- Sole of a small two-legged robot that rolls from foot to foot; 400 a year, for hard indoor floors.
- Datum: centre of a 16.5 mm screw circle under the ankle's mount. The mount is flat, and 56 mm wide across the foot.
- The mount takes three M3 countersunk screws with small 90 degree heads, 4 mm across: one to the front, one to each side. Nothing may stand out below.
- A left and a right foot are needed; one stocked piece would be welcome.
- The robot's midline is 46.6 mm inward. As the weight comes across, its line first lands 27 mm inward of the datum.
- Front to rear, the weight's line wanders up to 25 mm from the datum, and at least as much again is wanted in hand.
- The outer edge pushes the robot over with about 6 N, up to 12 N in a stumble. It must stay within 38 mm of the datum.

Inward the sole reaches 32 mm, which catches the weight's line with 5 mm to spare and stays 14.6 mm off the midline. Outward it is 30 mm: the mount ends at 28, just where the bend begins. Front and rear it reaches 53 mm, over twice the 25 mm asked.

It is 1 mm stainless, laser-cut with one fold. The outer edge is turned up 11 mm, so the robot rolls on a 2 mm radius and not on a cut edge, and the rim stiffens the side that pushes.

Heel and toe are alike. Turned end for end, the same piece is a left or a right foot. That takes four countersunk holes, of which each foot uses three, with the heads flush in the sole.

Eight 15 mm holes take 11 g off a part that is swung at every step. With 12 N, more than the whole robot weighs, at the very heel, the section through the two holes 34 mm away has 30 mm of flat metal left and, without the rim's help, sees 82 MPa, well under yield.

CAD program (build123d, mm):

```python
"""Foot. Heel and toe are alike, so the one piece serves both legs with its rim outward."""

from build123d import *

T = 1  # stainless sheet
KNUCKLE = 2 * T  # outside radius of a bend: inside it is one thickness
M3_CLEAR = 3.2
COUNTERSINK = 4.3
PATTERN = 16.5  # circle of the screws under the ankle's mount
HALF = PATTERN / 2
FOOT_L = 106
FOOT_IN, FOOT_OUT, FOOT_RIM = 32, 30, 11  # pattern to inner edge and to the rim's outer face; rim's height
FOOT_R_IN, FOOT_R_OUT, RIM_R = 14, 8, 5
RIM_L = FOOT_L - 2 * FOOT_R_OUT
FOOT_HOLE, FOOT_HOLE_X, FOOT_ROW = 15, 13, 19
FOOT_HOLES = [(x, k * FOOT_ROW) for x in (-FOOT_HOLE_X, FOOT_HOLE_X) for k in (-2, -1, 1, 2)]
SOLE_SCREWS = [(-HALF, 0), (HALF, 0), (0, -HALF), (0, HALF)]  # countersunk from below; a left and a right foot each use three


def span(x0, x1, y0, y1, mode=Mode.PRIVATE):
    """A rectangle between two x and two y."""
    return Pos((x0 + x1) / 2, (y0 + y1) / 2) * Rectangle(abs(x1 - x0), abs(y1 - y0), mode=mode)


def channel(a, b, high, t=T):
    """Section of sheet that lies on y = 0 from a to b, with both ends bent up to that height."""
    with BuildSketch() as section:
        with Locations(((a + b) / 2, 0)):
            RectangleRounded(b - a, 2 * high, 2 * t, align=(Align.CENTER, Align.MIN))
        with Locations(((a + b) / 2, t)):
            RectangleRounded(b - a - 2 * t, 2 * high, t, align=(Align.CENTER, Align.MIN), mode=Mode.SUBTRACT)
        add(span(a, b, 0, high), mode=Mode.INTERSECT)
    return section.sketch


def foot_sole():
    """The flat of the foot, up to the rim's bend."""
    with BuildSketch() as sole:
        add(span(-FOOT_IN, FOOT_OUT - KNUCKLE, -FOOT_L / 2, FOOT_L / 2))
        fillet(sole.vertices().group_by(Axis.X)[0], FOOT_R_IN)
        fillet(sole.vertices().group_by(Axis.X)[-1], FOOT_R_OUT)
        with Locations(*FOOT_HOLES):
            Circle(FOOT_HOLE / 2, mode=Mode.SUBTRACT)
    return sole.sketch


with BuildPart() as foot:
    with BuildSketch(Plane.XZ):
        add(channel(-FOOT_OUT, FOOT_OUT, FOOT_RIM))
        add(span(FOOT_OUT - KNUCKLE, FOOT_OUT, 0, FOOT_RIM), mode=Mode.INTERSECT)
    extrude(amount=RIM_L / 2, both=True)
    fillet(foot.edges().filter_by(Axis.X).group_by(Axis.Z)[-1], RIM_R)
    extrude(foot_sole(), amount=T)
    with Locations(Plane.YX), Locations(*SOLE_SCREWS):
        CounterSinkHole(M3_CLEAR / 2, COUNTERSINK / 2, T, 90)

result = foot.part
```
